A metal plate closes the belly of a drone that may float in the sea for an hour, and something has to seal the joint all round.
- The opening in the plastic hull is 56 x 108 mm with 4 mm corners.
- Round it the hull has a flat recess, 1.15 mm deep, from the opening's edge to 4.6 mm outside it. The plate is flat there and comes down hard on the hull beyond the recess.
- Twelve screws pull the plate down, all of them outside the recess.
- Dealers take the plate off for repairs, so the seal should lift out whole and go back in.
- The plate gets warm: it cools the electronics.
- Salt water outside, air inside. 3,000 a year.

The recess sets the squeeze, so thickness is the first choice. Silicone sheet 1.5 mm thick, pressed to 1.15 mm, is squeezed by 23%. Silicone also stands the warmth of the plate and springs back after a repair.

Rubber needs somewhere to go when it's pressed. I make the ring 3 mm wide, from 1.5 to 4.5 mm outside the opening. Its section is 4.5 mm² in a recess of 5.3 mm², so about 15% stays free and the plate can still close on the hull. The outer edge has 0.1 mm of play to the recess wall, which centres the ring without any glue.

It is a flat closed ring, 65 x 117 mm outside, with no screw holes to leak. A steel-rule die cuts it from sheet in one stroke.

CAD program (CadQuery, mm):

```python
"""Plate gasket. The opening's centre is at x = 0, y = 26.5; the ring lies on the plate at z = 0."""

import cadquery as cq

GASKET_T = 1.5
PLATE_Y = 26.5
BAY = (56, 108, 4)
PLATE_GASKET = (1.5, 4.5)


def rounded(size, at=(0, 0), grow=0):
    """A block of the gasket's thickness on a rectangle (wide, long, corner radius), grown all round."""
    return (
        cq.Workplane("XY")
        .center(*at)
        .rect(size[0] + 2 * grow, size[1] + 2 * grow)
        .extrude(GASKET_T)
        .edges("|Z")
        .fillet(size[2] + grow)
    )


gasket = rounded(BAY, (0, PLATE_Y), PLATE_GASKET[1]).cut(
    rounded(BAY, (0, PLATE_Y), PLATE_GASKET[0])
)

result = gasket
```
